Design the rotor of a greased brass fuel valve, 20,000 a year, which joins two neighbouring ports of three and never links the outer two, even in passing. Heights are from the port axes: 6 mm ports at 0, -90 and 180 degrees open into a seat of 15 degrees included angle, 17.4 mm across at 6 and 14.1 mm at -6.5. A stem with a 6 mm foot ending at 5.8 turns it with up to 1.5 N·m. Under the foot, half of a 3.6 mm peg, cut 0.6 mm off centre towards -90 degrees, reaches down to 4.6 and must fit one way only. The stem's 2 mm cross pin lies along the -90 degree line at 9.4 and presses the rotor down with 39 N. A washer of 9.3 mm bore surrounds it from 10.2, and the stem's shoulder is at 12.5. Fuel at 3.4 bar may seep under the rotor.

Two 6 mm holes at right angles join only neighbours. To close one port before the next opens, each must span under 45 degrees, which needs 15.7 mm of diameter; the cone has 15.8 mm at port level. C360 brass is turned and drilled, then the cone is ground and lapped into its own seat.

The cone overlaps the seat at both ends. Its 9 mm head clears the washer and stops at 12.2, under the stem's shoulder. The 6.2 mm socket is blind, so the passage stays shut off from the space above. A 4 mm hole, 1 mm off centre, accepts the peg one way round and leaves 1.2 mm over the passage.

The pin hole is 2.2 mm, so the cone can centre itself in the seat. Seepage at 3.4 bar under the 13.9 mm end would lift with 52 N against 39 N, so a 1.5 mm vent runs from end to end, 1.1 mm clear of the passage.

The model, in CadQuery:

```python
"""Plug."""

from math import radians, tan
import cadquery as cq

PORT_ANGLES = (0, -90, 180)
PASSAGE_D = 6
BREAK = 0.2
PLUG_D, PLUG_TOP, PLUG_END, TAPER = 17.5, 6.5, -7, 7.5  # lapped into its seat and greased
ELBOW, ELBOW_POINT = 2, 118  # both holes are drilled so far past the axis
VENT_D, VENT_RADIUS, VENT_ANGLE = 1.5, 5.3, 135  # clear of the passage; evens the pressure on both ends
HEAD_D, HEAD_TOP, SOCKET_D, SOCKET_FLOOR = 9, 12.2, 6.2, 5.6  # the socket is blind: the passage stays shut off from the space above
PEG_HOLE, PEG_OFFSET, PEG_FLOOR = 4, 1, 4.2  # off centre, so the stem can be pinned one way round only
PIN_D = 2
PIN_Z = 9.4
PIN_PLAY = 0.2  # lets the plug find its seat
ACROSS_X = cq.Plane(origin=(0, 0, 0), xDir=(0, 0, 1), normal=(0, 1, 0))  # for half sections that revolve about X


def slope(angle):
    return tan(radians(angle))


def cone_d(z):
    """Diameter of the plug and of its seat at height z."""
    return PLUG_D - 2 * (PLUG_TOP - z) * slope(TAPER)


def point(d, angle):
    """Length of a drill's point."""
    return d / 2 / slope(angle / 2)


def half_section(*corners):
    """One side of a round shape, from its corners as (diameter, place along the axis)."""
    return cq.Sketch().polygon([(d / 2, z) for d, z in corners + corners[:1]])


half = (
    half_section((0, PLUG_END), (cone_d(PLUG_END), PLUG_END), (PLUG_D, PLUG_TOP), (HEAD_D, PLUG_TOP),
                 (HEAD_D, HEAD_TOP), (SOCKET_D, HEAD_TOP), (SOCKET_D, SOCKET_FLOOR), (0, SOCKET_FLOOR))
    .vertices(">Y or >X")
    .chamfer(BREAK)
)
plug = cq.Workplane("XZ").placeSketch(half).revolve(360, (0, 0, 0), (0, 1, 0))

# the right-angle passage
way = (
    cq.Workplane(ACROSS_X)
    .placeSketch(
        half_section((0, -ELBOW - point(PASSAGE_D, ELBOW_POINT)), (PASSAGE_D, -ELBOW), (PASSAGE_D, PLUG_D), (0, PLUG_D))
    )
    .revolve(360, (0, 0, 0), (0, 1, 0))
)
for angle in PORT_ANGLES[:2]:
    plug = plug.cut(way.rotate((0, 0, 0), (0, 0, 1), angle))

plug = (
    plug.copyWorkplane(cq.Workplane("XY", origin=(0, 0, PLUG_TOP)))
    .polarArray(VENT_RADIUS, VENT_ANGLE, 360, 1)
    .hole(VENT_D)
    .copyWorkplane(cq.Workplane("XY", origin=(0, -PEG_OFFSET, SOCKET_FLOOR)))
    .hole(PEG_HOLE, SOCKET_FLOOR - PEG_FLOOR)
)

# the pin lies on the floor of this hole
pin_hole = (
    cq.Workplane("XZ", origin=(0, 0, PIN_Z + PIN_PLAY / 2))
    .circle((PIN_D + PIN_PLAY) / 2)
    .extrude(PLUG_D / 2, both=True)
)
plug = plug.cut(pin_hole)

result = plug
```
